Under a drone's hopper this part guides grain of 0.5 to 5 mm to a gate and holds the spreader's drive, with 160 N of downward load, drive torque of 3.5 N m from the disc's motor and 6 N m the other way from the stirrer's, dust and hosing; 2,000 are needed a year. Heights are from its underside: the hopper's neck, 140 mm across with a 124 mm outlet, ends at 56 mm on a 3 mm foam gasket, squeezed to 2 mm, and is held by three M10 x 1 spring plungers, screwed into this part at 67.5 mm; a motor pod, 42 mm across at its foot and up to 59 mm from 35 mm up, stands central at 17 mm on three M3 screws, 17 mm from the axis, and its lead crosses the throat at 43 mm in a 10 mm tube. A gate 148 mm across and 2 mm thick turns at the underside on a plate held by four M4 screws on a 217 mm circle, while its servo, 44 x 22 x 28 mm from 8 mm up, stands 89 mm off the axis under a 66 x 38 x 14 mm controller.

Throat, neck socket, pod seat and gear cover in one piece call for moulding. PA6-GF30 is stiff and stands fertilizer. Walls are about 3 mm, and the mould's halves meet under the spokes.

The socket is 144 mm wide, so the neck enters with 2 mm of play all round. Pads thicken its wall to about 4 mm at the plungers. The throat matches the 124 mm outlet, so a centred neck leaves no ledge.

Three spokes, about 4 mm wide and 19 mm high, carry the pod's cup. Between cup and throat a ring over 37 mm wide stays open, and 33 mm beside the wider pod above, ample for 5 mm grain. The throat's wall ends 0.4 mm above the gate, less than the smallest grain; a felt strip glued round its foot holds finer dust back from the teeth.

Outside the throat the housing flares to cover the gate's teeth, and an 84 mm wide box takes servo and controller. A 12 mm hole lets the supply lead in.

The part in build123d (millimetres):

```python
"""Spreader housing."""

import math
from functools import cache
from build123d import *

NECK_D = 140
HOUSING_H, HOUSING_T, HOUSING_R, HOUSING_STEP, THROAT_R, FLANGE_R, FLANGE_SCREW_R = 80, 3, 103, 54, 62, 114, 108.5
SERVO_BOX, SPIDER_Z, SPOKES, KNOB_Z, KNOB_ANGLES, LEAD_HOLE = (84, 118), (14, 34), (30, 150, 270), 67.5, (30, 150, 270), (12, 43)
NECK_PLAY = 2
KNOB_PAD = (20, 4.1)
CONDUIT_D = 10
GATE_T = 2
POD_D = 42
POD_Z = (17, 62)
POD_FOOT_R = 17


def sin(a):
    return math.sin(math.radians(a))


def cos(a):
    return math.cos(math.radians(a))


def tan(a):
    return math.tan(math.radians(a))


def polar(r, a):
    return r * cos(a), r * sin(a)


def facing(point, way):
    """A place at a point whose z axis points that way."""
    return Location(Plane(origin=point, z_dir=way))


def outline(points):
    """A face through the points; a third number rounds that corner."""
    wire = Wire.make_polygon([p[:2] for p in points])
    face = Face(wire)
    for p in points:
        if len(p) > 2 and p[2]:
            face = face.fillet_2d(p[2], [face.vertices().sort_by_distance(p[:2])[0]])
    return face if face.normal_at().Z > 0 else -face


def slab(x0, x1, y0, y1, r=0):
    (x0, x1), (y0, y1) = sorted((x0, x1)), sorted((y0, y1))
    return outline([(x0, y0, r), (x1, y0, r), (x1, y1, r), (x0, y1, r)])


def disc(r, x=0, y=0):
    return Pos(x, y) * Face(Wire.make_circle(r))


def rise(face, z0, z1, draft=0, mode=Mode.ADD):
    """Extrudes a face from z0 to z1; it narrows by the draft on its way."""
    start = Pos(0, 0, z0) * (face if z1 > z0 else -face)
    return extrude(start, amount=abs(z1 - z0), taper=draft, mode=mode)


def turned(profile, axis=Axis.Z, mode=Mode.ADD):
    """Revolves a profile of (radius, place along the axis)."""
    plane = Plane.XZ if axis == Axis.Z else Plane(origin=(0, 0, 0), x_dir=(0, 1, 0), z_dir=(0, 0, -1))
    return revolve(plane * outline(profile), axis, mode=mode)


def drill(places, d, depth, point=False):
    """Holes that go down the z axis of each place; a blind one may end in the drill's point."""
    tip = 0.3 * d if point else 0
    tool = Solid.revolve(Plane.XZ * outline([(0, 0), (0, -depth - tip), (d / 2, -depth), (d / 2, 0)]), 360, Axis.Z)
    add([p * tool for p in places], mode=Mode.SUBTRACT)


def ring_of(r, angles, z=0):
    return [Pos(*polar(r, a), z) for a in angles]


def radial(r, angles, z):
    return [facing((*polar(r, a), z), (*polar(1, a), 0)) for a in angles]


UNDER = Rot(180, 0, 0)
SQUARE = (45, 135, 225, 315)
FLANGE_HOLES = ring_of(FLANGE_SCREW_R, SQUARE, HOUSING_T)
POD_FOOT_HOLES = [p * UNDER for p in ring_of(POD_FOOT_R, (90, 210, 330), SPIDER_Z[0])]
SOCKET_R = NECK_D / 2 + NECK_PLAY
KNOBS = radial(SOCKET_R + KNOB_PAD[1] + 0.3, KNOB_ANGLES, KNOB_Z)
LEAD_PLACE = facing((0, SERVO_BOX[1] - LEAD_HOLE[1] * tan(1.5), LEAD_HOLE[1]), (0, cos(1.5), sin(1.5)))
THROAT_HOLE = facing((0, THROAT_R + 8, LEAD_HOLE[1]), (0, 1, 0))


@cache
def spreader_moulding():
    t, step, neck, (z0, z1) = HOUSING_T, HOUSING_STEP, SOCKET_R, SPIDER_Z
    box = lambda inset: slab(inset - SERVO_BOX[0] / 2, SERVO_BOX[0] / 2 - inset, 40, SERVO_BOX[1] - inset, 9 - inset)
    with BuildPart() as room:
        turned([(0, 0), (HOUSING_R - 1.8, 0), (neck + 2.6, step - t), (0, step - t)])
        rise(box(t), 0, step - t, 1.5)
        turned([(0, GATE_T + 0.4), (THROAT_R + 2.9, GATE_T + 0.4), (THROAT_R + 3.1, z0), (THROAT_R + 3.7, step - t), (0, step - t)], mode=Mode.SUBTRACT)
    with BuildPart() as p:
        turned([(0, 0), (FLANGE_R, 0), (FLANGE_R, t), (HOUSING_R, t), (neck + t + 0.4, step + 2), (neck + t + 0.1, HOUSING_H), (0, HOUSING_H)])
        rise(box(0), 0, step, 1.5)
        for a in KNOB_ANGLES:
            rise(Rot(0, 0, a) * (disc(neck + KNOB_PAD[1]) & slab(neck - 2, 2 * neck, -KNOB_PAD[0] / 2, KNOB_PAD[0] / 2)).face(), HOUSING_H, step - t, -0.7)
        add(room.part, mode=Mode.SUBTRACT)
        turned([(0, 0), (THROAT_R + 0.3, 0), (THROAT_R, z0), (THROAT_R + 0.6, step), (neck, step), (neck + 0.3, HOUSING_H), (0, HOUSING_H)], mode=Mode.SUBTRACT)
        for a in SPOKES:
            rise(Rot(0, 0, a) * slab(POD_D / 2, THROAT_R + 2.6, -2.1, 2.1), z0, z1 - 1, 1)
        rise(disc(POD_D / 2 + 3.4), z0, z1, 1)
        rise(disc(POD_D / 2 + 0.05), POD_Z[0], z1, -0.6, Mode.SUBTRACT)
        drill([Pos(0, 0, POD_Z[0])], 16, t)
        drill(FLANGE_HOLES, 4.5, t)
        drill(POD_FOOT_HOLES, 3.4, t)
    return p.part


with BuildPart() as p:
    add(spreader_moulding())
    drill(KNOBS, 10, 8)
    drill([LEAD_PLACE], LEAD_HOLE[0], HOUSING_T + 1)
    drill([THROAT_HOLE], CONDUIT_D + 0.1, 10)

result = p.part
```
